The upper arm of a measuring suit lengthens and shortens freely with its wearer. Needed: the inner member of that telescope, 20 a year.

Datum is the lower end of its seat, a through hole in the carrier below.
- Seat: 7.97 mm bore, 11 mm deep, with a sideways 2.5 mm pin 5.5 mm up. The rod is bonded in as well as pinned.
- Outer tube: bore 9.7 mm, with a PTFE-lined bush of 8 mm bore at its lower mouth. Closed, the tube's top is 163.5 mm above the datum.
- A 3 mm hardened pin, running fore and aft in slots in the tube's walls, limits the travel. With the telescope closed, it stands 5 mm below the tube's top.
- That pin also holds a PTFE piston of 8 mm bore, 8 mm long and cross-drilled in its middle.
- Loads: 4.8 N m of bending at the tube's mouth, 5.6 N m of twist into the 3 mm pin.
- It slides all day without grease.

Drawn bar of 5/16 inch, 7.938 mm, runs in the 8 mm bush and slips into the 7.97 mm seat as it comes, so nothing has to be turned to diameter.

Bending gives 32 x 4800 / (π x 7.938³), about 98 MPa. The twist is harder on the upper pin hole: over 7.9 mm of length its edges see about 6 x 5600 / (3 x 7.9²), or 180 MPa. I take 7075-T6 to keep that hole tight under repeated knocks. Hard anodising gives the dry PTFE a surface that doesn't wear. But a usual coat of 0.05 mm would bring the bar to 7.988 mm, too thick for the seat, and narrow the pin holes by as much. So the coat is to be 0.025 mm, which makes 7.963 mm in the bush, and the lowest 11 mm and both pin holes are masked and stay bare.

The upper hole lies at 163.5 - 5 = 158.5 mm. Half a piston further, at 162.5 mm, the rod ends flush with the piston. That hole is 2.98 mm, so the pin presses in and the piston can't come off. The seat's pin hole is 2.5 mm, 5.5 mm from the other end and square to the first. Both ends have 0.5 mm chamfers to enter bush and seat.

The part in CadQuery (millimetres):

```python
"""Upper rod."""

import cadquery as cq

RANGE = dict(upper=(150, 260))
LUG_GAP = 0.5
ROD_D = 7.938
PISTON = (8, 9.5, 8)
CROSS_PIN = 2.5
SLIDE_HOLE = 2.98
ROD_PIN = 5.5
REAR_TOP = 14

REAR_START = PISTON[2] / 2 + 1
stop = RANGE["upper"][0] - LUG_GAP + REAR_TOP - REAR_START  # from the rod's fixed end to its slide pin
length = stop + PISTON[2] / 2

cross_pin = cq.Workplane("YZ").center(0, ROD_PIN).circle(CROSS_PIN / 2).extrude(ROD_D, both=True)
slide_hole = cq.Workplane("XZ").center(0, stop).circle(SLIDE_HOLE / 2).extrude(ROD_D, both=True)

result = (
    cq.Workplane("XY")
    .circle(ROD_D / 2)
    .extrude(length)
    .edges("%CIRCLE")
    .chamfer(0.5)
    .cut(cross_pin)
    .cut(slide_hole)
)
```
